A robot's torso frame has two upright plates, 88 mm apart inside, and six places where something must tie them together and also carry a neighbour. I want one part for all six: 3,000 a year.

Measure from the middle between the plates. Each plate offers one 5.5 mm hole per place and, at all but the lowest, two 2.05 mm holes that lie 4 mm to one side of it and 4 mm each way from its middle; these are there to stop your part from turning. The line through those two runs the same way as the cover and camera screws, and square to the M4 screws. The neighbours are covers, with 3.5 mm screws that pass through your part, and a camera, with M3 screws that do the same, all at 24 mm either side of the middle. The speaker box and the accessory bin come with M4 screws at 14 mm either side, from a direction square to the others, and need a thread. The bin's 30 N is the largest steady load; allow five times that on sills.

One part for six places has to carry every hole pattern at once. I saw 12.7 mm square 6061 bar to 88 mm and drill it in a jig. Square stock gives the neighbours flat seats on all four sides without milling.

Each end has an M5 thread, 12 mm deep. One bolt would let the bar turn, so the left end also has two holes, reamed to 1.98 mm, a press fit for 2 mm pins; a drill alone would cut them too wide to grip. Two 3.8 mm holes run through at 24 mm, and two M4 threads at 14 mm run square to them. The tap drill of the end threads stops about 28 mm from the middle, more than 2 mm short of the nearest cross hole.

Strength is no issue: 150 N in the middle gives 150 x 88/4 = 3,300 N mm on 341 mm³, about 10 MPa.

The part in CadQuery (millimetres):

```python
"""Cross bar."""

import math
import cadquery as cq


def both(*spots):
    """Each spot on the left and on the right."""
    return [(side * x, *rest) for x, *rest in spots for side in (-1, 1)]


SIDES = (-1, 1)
SHANK_D = 3.8
PITCH = {2: 0.4, 2.5: 0.45, 3: 0.5, 4: 0.7, 5: 0.8, 8: 1.25}
PRESS = 0.02
BAR, BAR_L, BAR_CLEAR, BAR_TAPPED, BAR_THREAD = 12.7, 88, 24, 14, 12
DOWELS = [(4, -4), (4, 4)]
DOWEL = (2, 8)
DOWEL_DEEP = 5.5


def drilled(spot, d, top, deep, point=0.3):
    """A blind hole along X from top, toward -X if deep is negative, that ends in the drill's point."""
    end = top + deep
    tip = end + math.copysign(point * d, deep)
    return (
        cq.Workplane("XY", origin=(0, *spot))
        .polyline([(top, 0), (top, d / 2), (end, d / 2), (tip, 0)])
        .close()
        .revolve(360, (0, 0, 0), (1, 0, 0))
    )


def threaded(spot, d, top, deep):
    """A blind metric thread; the tap drill goes three pitches further."""
    thread = cq.Workplane("YZ", origin=(top, *spot)).circle(d / 2).extrude(deep)
    return thread.union(drilled(spot, d - PITCH[d], top, deep + math.copysign(3 * PITCH[d], deep)))


bar = (
    cq.Workplane("XY")
    .box(BAR_L, BAR, BAR)
    .faces(">Z")
    .workplane(origin=(0, 0, 0))
    .pushPoints(both((BAR_CLEAR, 0)))
    .hole(SHANK_D)
    .faces("<Y")
    .workplane(origin=(0, 0, 0))
    .pushPoints(both((BAR_TAPPED, 0)))
    .hole(4)  # M4
)
for side in SIDES:
    bar = bar.cut(threaded((0, 0), 5, side * BAR_L / 2, -side * BAR_THREAD))
for spot in DOWELS:
    bar = bar.cut(drilled(spot, DOWEL[0] - PRESS, -BAR_L / 2, DOWEL_DEEP + 1))

result = bar
```
